- A perforated steel guard panel, 1.5 mm thick, is held only at its sides. This part stiffens its free upper edge, on the inner face.
- Datum: middle of the panel's upper edge. The panel has 4.5 mm holes at 0 and ±400 mm, 7.5 mm below the edge.
- The perforation begins 28 mm below the edge and must stay uncovered.
- Frame posts stand 900 mm apart on the inner side.
- Out of plane, it should be at least five times as stiff as the 28 mm solid band of sheet.
- M4 button-head screws, 6 mm long, come from outside. Their ends should not stand out where hands wipe the panel.
- Indoors, 12 a year.

A flat bar is enough: 15 × 6 mm 6063-T6, sawn, drilled and tapped. It covers only the upper 15 mm of the 28 mm band, so the perforation stays open.

Its bending stiffness is 70,000 × 15 × 6³ / 12 = 18.9 million N mm². The steel band has 210,000 × 28 × 1.5³ / 12 = 1.65 million, so the bar is about eleven times as stiff.

The 6 mm thickness also hides the screw ends: after the sheet, 4.5 mm of screw remains. The length of 896 mm leaves 2 mm to each post. Three M4 threads match the panel, and no nuts are needed.

The part in CadQuery (millimetres):

```python
"""Mesh strip.

The origin is the middle of the bar: 7.5 mm below the panel's upper edge and 3 mm in from the sheet's inner face.
x runs along the edge, y points up and z outward, to the sheet.
"""

import cadquery as cq

TUBE = 40
BAY = 940
SIDE_RAIL_L = BAY - TUBE
STRIP_L, STRIP_H, STRIP_T = SIDE_RAIL_L - 4, 15, 6

result = (
    cq.Workplane("XY")
    .box(STRIP_L, STRIP_H, STRIP_T)
    .faces(">Z")
    .workplane(origin=(0, 0, 0))
    .rarray(400, 1, 3, 1)
    .hole(4)
)
```
